- Earths the screen of a motor cable just below a 15 kW inverter, and takes the cable's pull off the terminals.
- Datum: the cabinet's front left corner on the floor; x right, y back, z up.
- Mounting plate: bare metal, front face at y 245, lower edge at z 225. M5 nuts at x 292, z 233 and 253.
- Inverter: its motor terminals face down at x 264, y 90, z 280. Its fixing flange, on the mounting plate, ends at z 263.
- Cable: 13.9 mm thick, running straight up into the terminals.
- Clamp: a bare metal P-clip, 15 mm wide, with an M6 screw 16 mm beside the cable's axis and its seat 8 mm from that axis.
- The path from screen to plate must conduct well at high frequency, for the machine's life.
- Closed box with filtered air. 1,500 a year.

A cable screen works only if it reaches earth over a short, broad path. The terminals stand 155 mm in front of the mounting plate, so an angle brings the earth out to the cable.

- **Material:** 2 mm DX51D, laser cut and bent. Its zinc stays bare: paint would insulate both contacts, and plain steel would rust under them.
- **Leg:** 34 mm wide, with its face at x 272. That is 8 mm from the cable's axis, so the clamp holds the cable in line with the terminals. A flat strip of this width has less impedance at high frequency than a wire. It stands on edge to the cable's pull and is stiff in that direction.
- **Clamp hole:** 8.7 mm at y 106, z 238, for an M6 clinch nut, so one hand can do up the clamp.
- **Foot:** two 5.5 mm holes for M5, 20 mm apart, press it flat on the plate.
- **Height:** z 226 to 260, which stays 3 mm below the inverter's flange.

The two corners at the leg's front end are rounded by 4 mm, as cables pass close by.

The model, in FreeCAD:

```python
"""Shield plate."""

import FreeCAD as App
import Part
from FreeCAD import Vector

X, Y, Z = Vector(1, 0, 0), Vector(0, 1, 0), Vector(0, 0, 1)
CLEARANCE = {4: 4.5, 5: 5.5, 6: 6.6, 8: 9, 10: 11}
CLINCH = {5: (6.4, 8.7, 2), 6: (8.7, 11, 4)}  # clinch nut: hole, body, height
PLATE_Y = 245
SHIELD_X, SHIELD_Z, SHIELD_CLAMP, SHIELD_SCREWS = (272, 303), (226, 260), (106, 238), [(292, 233), (292, 253)]  # the plate that earths the motor cable's screen


def edges_at(shape, *centres):
    """The edges that have their middle at one of the points."""
    return [e for e in shape.Edges if any(e.CenterOfMass.distanceToPoint(c) < 0.01 for c in centres)]


PLATE_T = 2

leg, foot = SHIELD_X
low, high = SHIELD_Z
end = SHIELD_CLAMP[0] - 30
middle = (low + high) / 2

# the folded sheet: the bend has an inside radius of PLATE_T
section = Part.makePolygon([
    Vector(foot, PLATE_Y, low),
    Vector(leg, PLATE_Y, low),
    Vector(leg, end, low),
    Vector(leg + PLATE_T, end, low),
    Vector(leg + PLATE_T, PLATE_Y - PLATE_T, low),
    Vector(foot, PLATE_Y - PLATE_T, low),
    Vector(foot, PLATE_Y, low),
])
plate = Part.Face(section).extrude(Z * (high - low))
plate = plate.makeFillet(PLATE_T, edges_at(plate, Vector(leg + PLATE_T, PLATE_Y - PLATE_T, middle)))
plate = plate.makeFillet(2 * PLATE_T, edges_at(plate, Vector(leg, PLATE_Y, middle)))

# the corners at the leg's end
plate = plate.makeFillet(4, edges_at(plate, *[Vector(leg + PLATE_T / 2, end, z) for z in SHIELD_Z]))

holes = [Part.makeCylinder(CLEARANCE[5] / 2, PLATE_T, Vector(x, PLATE_Y - PLATE_T, z), Y) for x, z in SHIELD_SCREWS]
holes.append(Part.makeCylinder(CLINCH[6][0] / 2, PLATE_T, Vector(leg, *SHIELD_CLAMP), X))
plate = plate.cut(holes)

result = plate
Part.show(result)
```
